- First gear of a robot's waist drive: it takes a servo motor's torque to a large centre gear.
- Datum: the motor's mounting face, measured along the shaft.
- Shaft: 28 mm, from a shoulder at 8 mm to its end at 60 mm, with a key 8 mm wide and 48 mm long standing 3 mm proud and an M8 thread in the end.
- Centre gear: module 3, 124 spur teeth of 20°, 214.5 mm from the shaft's axis. Its teeth lie 61 to 79 mm from the datum.
- Torque 85 N m at peak, reversing; up to 4,100 rpm, in oil.
- 400 a year.

The centre distance fixes the tooth count: 2 × 214.5 / 3 − 124 = 19. The mating teeth start 1 mm beyond the shaft's end, so the pinion has to reach out past it: a hub 52 mm long on the shaft and 21 mm of teeth in front, which cover the mating 18 mm with some to spare at each side.

At peak the teeth carry 85 / 0.0285 = 3.0 kN, reversing, so I use 16MnCr5, turned, hobbed and case-hardened. The bore is ground afterwards, because hardening distorts it. The hub is 45 mm across, below the 49.5 mm root circle, so the hob runs out freely; 4.7 mm of wall remains at the keyway's corners. On the key's flank, 85 / 0.014 = 6.1 kN over 48 × 3 mm gives 42 MPa. The teeth are thinned by 0.15 mm for backlash. A washer on the front face and a screw into the shaft pull the hub against the shoulder.

The model, in CadQuery:

```python
"""Waist pinion: z = 0 is its toothed front face, 81 mm from the motor's mounting face, and z runs back toward the motor."""

import math
import cadquery as cq

MOTOR_SHAFT = 28
MODULE = 3
PINION_TEETH = 19
PINION_FACE = 21
PINION_HUB = 45
PINION_L = 73
BACKLASH = 0.15
KEY_W, KEYWAY = 8, 3.3  # DIN 6885 key of a 28 shaft
LEAD_IN = 0.5


def polar(r, angle):
    return r * math.cos(math.radians(angle)), r * math.sin(math.radians(angle))


def gear_face(teeth):
    """Involute spur teeth of 20 degrees, one of them on the x axis."""
    pitch = MODULE * teeth / 2
    base, root, tip = pitch * math.cos(math.radians(20)), pitch - 1.25 * MODULE, pitch + MODULE
    mid = (base + tip) / 2

    def involute(r):
        a = math.acos(min(base / r, 1))
        return math.degrees(math.tan(a) - a)

    def at(r, s, k):
        half = 90 / teeth - math.degrees(BACKLASH / 2 / pitch) + involute(pitch) - involute(r)
        return polar(r, 360 * k / teeth + s * half)

    face = cq.Workplane("XY").moveTo(*at(root, -1, 0))
    for k in range(teeth):
        if k:
            face = face.lineTo(*at(root, -1, k))
        face = (
            face.lineTo(*at(base, -1, k))
            .threePointArc(at(mid, -1, k), at(tip, -1, k))
            .threePointArc(at(tip, 0, k), at(tip, 1, k))
            .threePointArc(at(mid, 1, k), at(base, 1, k))
            .lineTo(*at(root, 1, k))
        )
    return face.close()


tip_r = MODULE * (PINION_TEETH + 2) / 2
hub_r = PINION_HUB / 2
bore_r = MOTOR_SHAFT / 2

# half section of the blank, its rim 0.01 clear of the tooth tips
PINION_BLANK = [
    (tip_r - LEAD_IN, 0),
    (tip_r + 0.01, LEAD_IN),
    (tip_r + 0.01, PINION_FACE - LEAD_IN),
    (tip_r - LEAD_IN, PINION_FACE),
    (hub_r, PINION_FACE),
    (hub_r, PINION_L - LEAD_IN),
    (hub_r - LEAD_IN, PINION_L),
    (bore_r + LEAD_IN, PINION_L),
    (bore_r, PINION_L - LEAD_IN),
    (bore_r, LEAD_IN),
    (bore_r + LEAD_IN, 0),
]

blank = cq.Workplane("XZ").polyline(PINION_BLANK).close().revolve(360, (0, 0, 0), (0, 1, 0))
keyway = cq.Workplane("XY").box(bore_r + KEYWAY, KEY_W, PINION_L, centered=(False, True, False))

result = gear_face(PINION_TEETH).extrude(PINION_L).intersect(blank).cut(keyway)
```
